- Rear bearing plate of a pressure gauge's movement.
- Datum: spindle axis; x right, y up.
- Bearings for 1.26 mm pivots: spindle at (0, 0), sector arbor at (14.95, -6.97).
- Riveted in, each with a 1.5 mm tenon: columns at (-13.5, 0) and (11.8, 0), hairspring stud at (-9.5, 0). Their heads stand behind the plate.
- Seat: flat brass face from x = -8 to 8, with M1.6 screws at (-4.5, 5.5) and (4.5, -5.5).
- Surrounding measuring tube: nowhere nearer to the axis than 17.9 mm; it is open toward the arbor.
- Loads: slight in use. In assembly the pointer is pushed on the spindle with 130 N toward the plate.
- Dry, indoors; 200,000 a year.

Everything here is a hole in a flat sheet, so the plate is blanked and pierced in one stroke from C260 brass strip, 0.8 thick. Punched walls are too rough for pivots, so the two bearings are reamed, to 1.3. That gives 0.04 of play.

The outline follows the holes. A band 5 wide joins the columns and runs on to the arbor, and a band 4.6 wide joins the two screws. The thinnest web beside a hole is 1.4, at the screws. Inner corners between the bands are rounded to 0.6 for the punch.

The columns and the stud lie outside the seat's 8 mm, so their riveted heads hang free and the plate lies flat. The spindle's bearing lies over the seat, which backs the plate when the pointer is pushed on. The screw holes are 1.8.

The part in OpenSCAD (millimetres):

```openscad
// Back plate.

$fn = 96;

MOUNTS = [[-4.5, 5.5], [4.5, -5.5]];  // the movement's screws
CLEAR_M1_6 = 1.8;  // clearance hole
MODULE = 0.3;
PINION_TEETH = 10;
SECTOR_TEETH = 100;
ARBOR_ANGLE = -25;
COLUMNS = [[-13.5, 0], [11.8, 0]];  // the second column stops the sector's spoke 5 degrees below zero, still in mesh
PLATE_T = 0.8;
PLATE_W = 5;
EAR_W = 4.6;
TENON_D = 1.5;
PIVOT_D = 1.3;
STUD_AT = [-9.5, 0];
FILLET_R = 0.6;

function polar(radius, angle) = radius * [cos(angle), sin(angle)];

ARBOR = polar(MODULE * (PINION_TEETH + SECTOR_TEETH) / 2, ARBOR_ANGLE);
ears = true;

// A round-ended bar between two centres.
module bar(start, end, width) {
    hull()
        for (p = [start, end])
            translate(p) circle(d = width);
}

module holes(points, d) {
    for (p = points)
        translate(p) circle(d = d);
}

module outline() {
    // rounds the inner corners where the bars meet
    offset(r = -FILLET_R) offset(delta = FILLET_R) {
        bar(COLUMNS[0], COLUMNS[1], PLATE_W);
        bar(COLUMNS[1], ARBOR, PLATE_W);
        if (ears)
            bar(MOUNTS[0], MOUNTS[1], EAR_W);
    }
}

module plate() {
    linear_extrude(PLATE_T)
        difference() {
            outline();
            holes([[0, 0], ARBOR], PIVOT_D);
            holes(COLUMNS, TENON_D);
            if (ears) {
                holes(MOUNTS, CLEAR_M1_6);
                holes([STUD_AT], TENON_D);
            }
        }
}

plate();
```
